Two of these pads under a floor robot pick up charging current, 0.6 A at 12 V, from sprung pins in its dock. The pins rub across them at every docking, and may land 5 mm off to any side.

Take the origin at the pad's centre, on the underside of the robot's 2 mm plastic floor. The floor has two slots, each 1.6 mm wide: one 4.3 mm long at y 6.3, the other 9.9 mm long at y -6.3. Inside, a push-on receptacle for a 2.8 x 0.5 mm blade comes down over y -6.75 and needs a blade that ends 7.5 mm above the floor's upper face. The pad must hold against the push and pull of that receptacle. Household dust and damp mopping are to be expected; make 200,000 a year.

One strip of brass serves as pad, fixing and terminal, so no joint between them carries the current. It is 0.5 mm thick because the receptacle's blade is. A progressive die cuts and bends it, and nickel plating guards it against rubbing and damp.

The pad is 12 x 11 mm with rounded corners, and the bends at its ends add to its length, so a pin 5 mm off centre still lands on it.

Through the shorter slot goes a tab 4 mm wide. Through the longer one go two tabs of 2.2 mm, with the 2.8 mm blade between them. After fitting, the three tabs are folded inward, flat onto the floor. They hold the pad at both ends, and the two beside the blade take the push of fitting the receptacle right where it acts. A pull on it only draws the pad against the floor.

All bends have a 0.5 mm inner radius, equal to the thickness. The blade's corners are rounded to lead the receptacle on.

The model, in CadQuery:

```python
"""Dock contact."""

import cadquery as cq

SHELL_WALL = 2.0
CONTACT_W = 12.0
CONTACT_T = 0.5
CONTACT_BEND = 0.5
CONTACT_TABS, CONTACT_FOLD = [(1, 0, 4.0), (-1, 3.7, 2.2), (-1, -3.7, 2.2)], 2.5  # side, place and width of the tabs that are folded over
SPADE_W, SPADE_L, SPADE_R = 2.8, 7.5, 0.8  # DIN 46244 tab, 2.8 x 0.5

CONTACT_LEG_Y = CONTACT_W / 2 + CONTACT_BEND + CONTACT_T / 2

t, r = CONTACT_T, CONTACT_BEND
y, top, tip = CONTACT_LEG_Y, SHELL_WALL + t / 2, SHELL_WALL + SPADE_L
reach = CONTACT_FOLD + r + t / 2
inner, outer = y - t / 2, y + t / 2
bend = inner - r  # centre of the bends


def contact_tab(side, width):
    """A strip that leaves the pad on one side, bends up through the floor and is folded over it."""
    return (
        cq.Workplane("YZ")
        .moveTo(0, -t)
        .lineTo(side * bend, -t)
        .tangentArcPoint((side * outer, r), relative=False)
        .lineTo(side * outer, SHELL_WALL - r)
        .tangentArcPoint((side * bend, top + t / 2), relative=False)
        .lineTo(side * (y - reach), top + t / 2)
        .lineTo(side * (y - reach), top - t / 2)
        .lineTo(side * bend, top - t / 2)
        .tangentArcPoint((side * inner, SHELL_WALL - r), relative=False)
        .lineTo(side * inner, r)
        .tangentArcPoint((side * bend, 0), relative=False)
        .lineTo(0, 0)
        .close()
        .extrude(width / 2, both=True)
    )


spade = (
    cq.Workplane("YZ")
    .moveTo(0, -t)
    .lineTo(-bend, -t)
    .tangentArcPoint((-outer, r), relative=False)
    .lineTo(-outer, tip)
    .lineTo(-inner, tip)
    .lineTo(-inner, r)
    .tangentArcPoint((-bend, 0), relative=False)
    .lineTo(0, 0)
    .close()
    .extrude(SPADE_W / 2, both=True)
    .edges("|Y and >Z")
    .fillet(SPADE_R)
)

part = (
    cq.Workplane("XY")
    .rect(CONTACT_W, CONTACT_W - 1)
    .extrude(-t)
    .edges("|Z")
    .fillet(1)
    .union(spade)
)
for side, x, width in CONTACT_TABS:
    part = part.union(contact_tab(side, width).translate((x, 0, 0)))

result = part
```
